- Holds two flat aluminium frame plates of a small spraying aircraft apart, between the arm clamps.
- The clamps beside it are 36 mm high, and the plates must lie flat on both.
- An M3 screw enters each end on the axis: 7 mm deep from below, 6 mm from above. The plates' holes are 3.4 mm.
- Each screw may clamp with up to 1.5 kN.
- Occasional damp; vibration from the rotors at 50 to 80 Hz.
- 1,200 a year.

Only the length is critical: 36 mm, the same as the clamps, so the plates aren't bowed when the screws are tightened. The rest can be as light as the thread allows.

A 6 mm bar of 6061-T6 leaves 1.5 mm of wall round an M3 thread. The end face is the tightest place. Between its 0.3 mm edge break and the plate's 3.4 mm hole it bears on 13.8 mm², so 1.5 kN gives 109 MPa, which the alloy carries.

Both ends are tapped 8 mm deep, with the core hole 1.5 mm deeper for the tap. That takes the longer screw with 1 mm to spare, and makes the ends alike, so nobody can fit it upside down. The middle 17 mm stays solid. It is turned and parted from bar, with no second diameter.

The part in build123d (millimetres):

```python
"""Spacer."""

from build123d import *

CENTRE = [(0, 0)]
PITCH = {3: 0.5, 4: 0.7, 5: 0.8, 8: 1.25}
CLAMP_H = 36
POST_D, POST_THREAD = 6, 8
DOWN = (Align.CENTER, Align.CENTER, Align.MAX)


def level(z, down=False):
    """The horizontal plane at z, facing up or down; its X is the piece's either way, its Y only when it faces up."""
    return Plane((0, 0, z), (1, 0, 0), (0, 0, -1 if down else 1))


def holes(face, spots, d, depth, mode=Mode.SUBTRACT):
    """Round holes that go in from a plane."""
    with Locations(face), Locations(*spots):
        Cylinder(d / 2, depth, align=DOWN, mode=mode)


def tapped(face, spots, d, depth):
    """Blind tapped holes: the thread, and the core hole three pitches deeper."""
    holes(face, spots, d, depth)
    holes(face, spots, d - PITCH[d], depth + 3 * PITCH[d])


def turned(profile, on=Plane.XY, mode=Mode.ADD):
    """Revolves (radius, height) points about the plane's normal."""
    with BuildSketch(Plane(on.origin, on.x_dir, -on.y_dir)) as section:
        Polygon(*profile, align=None)
    revolve(section.sketch, Axis(on.origin, on.z_dir), mode=mode)


def post_profile(length, d=POST_D):
    r = d / 2
    return [(0, 0), (r - 0.3, 0), (r, 0.3), (r, length - 0.3), (r - 0.3, length), (0, length)]


with BuildPart() as spacer:
    turned(post_profile(CLAMP_H))
    for end in (level(CLAMP_H), level(0, down=True)):
        tapped(end, CENTRE, 3, POST_THREAD)

result = spacer.part
```
